This panel closes the back of a rover's electronics box and carries its three controls. One is needed per year.

Seen from outside, with the end frame's centre as datum, x right and z up, in mm: M3 screws enter at x 0 and ±69.5, z ±37.5. The box is 152 wide; its floor's underside is at z -45.5 and its lid's top at z 44.5. The frame's opening is 129 x 65.

Controls: a stop button with a 16 mm neck, a 30 mm head and contacts 20 mm square behind; a snap-in switch, cut-out 28.7 x 22, rim 31 x 25; and a charge socket with an M8 thread. The battery's strap fills the space behind up to z -1. People will hit the button hard, and lift the rover by this edge. Visitors should take the skin for spacecraft film.

The battery decides the layout: all three controls sit on one line at z 18, where the button's contacts clear the strap by 9 mm. The switch's body still passes under the frame's upper bar.

The button is in the middle, at x 0, where a hand finds it. The switch is at x -36, which leaves 5.5 mm between its rim and the button's head, and the socket is at x 42.

The panel is milled from 2.5 mm 6061-T6, then polished and gold-anodised. Milling makes the six countersinks, which keep the screws flush, and the 1.5 mm round on the outer edge, which is kind to hands. A cutter can't leave the sharp corners that the switch needs, so a 2.1 mm relief hole clears each one. The holes for button and socket are 16.2 and 8.2 mm.

The part in CadQuery (millimetres):

```python
"""Rear panel, seen from outside: x is right, y is up (the brief's z), and z points outward from the inner face."""

import cadquery as cq

CLEAR = {1.6: 1.8, 2: 2.4, 2.5: 2.9, 3: 3.4, 4: 4.5, 5: 5.5}  # ISO 273 clearance holes
TRIPOD_D = 6.35
HEADS = {"cap": {2: (3.8, 2, 1.5), 2.5: (4.5, 2.5, 2), 3: (5.5, 3, 2.5), 4: (7, 4, 3), 5: (8.5, 5, 4)},  # diameter, height, key
         "button": {2.5: (4.7, 1.4, 1.5), 3: (5.7, 1.65, 2), 4: (7.6, 2.2, 2.5), 5: (9.5, 2.75, 3), TRIPOD_D: (11, 3.3, 4)},
         "pan": {1.6: (3.2, 1.3, 1.6), 2: (4, 1.6, 2), 2.9: (5.5, 2.4, 2.9)},
         "countersunk": {3: (6.7, 1.85, 2)}}
BODY_W = 152
BODY_H = 90
END_T = 2.5
END_ROUND = 2
END_EDGE = 1.5
SIDE_T = 1.5
LID_T = 2
FLOOR_T = 3
BAR = 10
FRAME_W, FRAME_H = BODY_W - 2 * SIDE_T, BODY_H - FLOOR_T - LID_T
RAIL_X = (FRAME_W - BAR) / 2
RAIL_Z = (FRAME_H - BAR) / 2
END_HOLES = [(x, z) for x in (-RAIL_X, 0, RAIL_X) for z in (-RAIL_Z, RAIL_Z)]
STOP_HOLE = 16.2
STOP_AT = (0, 18)
SWITCH_HOLE, SWITCH_RELIEF, SWITCH_AT, JACK_HOLE, JACK_AT = (28.7, 22), 2.1, (-36, 18), 8.2, (42, 18)


def grid_of(size, at=(0, 0)):
    return [(at[0] + s * size[0] / 2, at[1] + t * size[1] / 2) for s in (-1, 1) for t in (-1, 1)]


END_DROP = (LID_T - FLOOR_T) / 2  # the middle of the body lies this far above the middle of the frame
SWITCH_CORNERS = grid_of([v - 1.4 for v in SWITCH_HOLE], SWITCH_AT)

controls = True

panel = (
    cq.Workplane("XY")
    .moveTo(0, END_DROP)
    .rect(BODY_W, BODY_H)
    .extrude(END_T)
    .edges("|Z")
    .fillet(END_ROUND)
    .faces(">Z")
    .edges()
    .fillet(END_EDGE)
    .faces(">Z")
    .workplane(origin=(0, 0, END_T))
    .pushPoints(END_HOLES)
    .cskHole(CLEAR[3], HEADS["countersunk"][3][0], 90)
)
if controls:
    panel = (
        panel.faces(">Z")
        .workplane(origin=(0, 0, END_T))
        .moveTo(*STOP_AT)
        .circle(STOP_HOLE / 2)
        .moveTo(*JACK_AT)
        .circle(JACK_HOLE / 2)
        .moveTo(*SWITCH_AT)
        .rect(*SWITCH_HOLE)
        .cutThruAll()
        .faces(">Z")
        .workplane(origin=(0, 0, END_T))
        .pushPoints(SWITCH_CORNERS)
        .circle(SWITCH_RELIEF / 2)
        .cutThruAll()
    )

result = panel
```
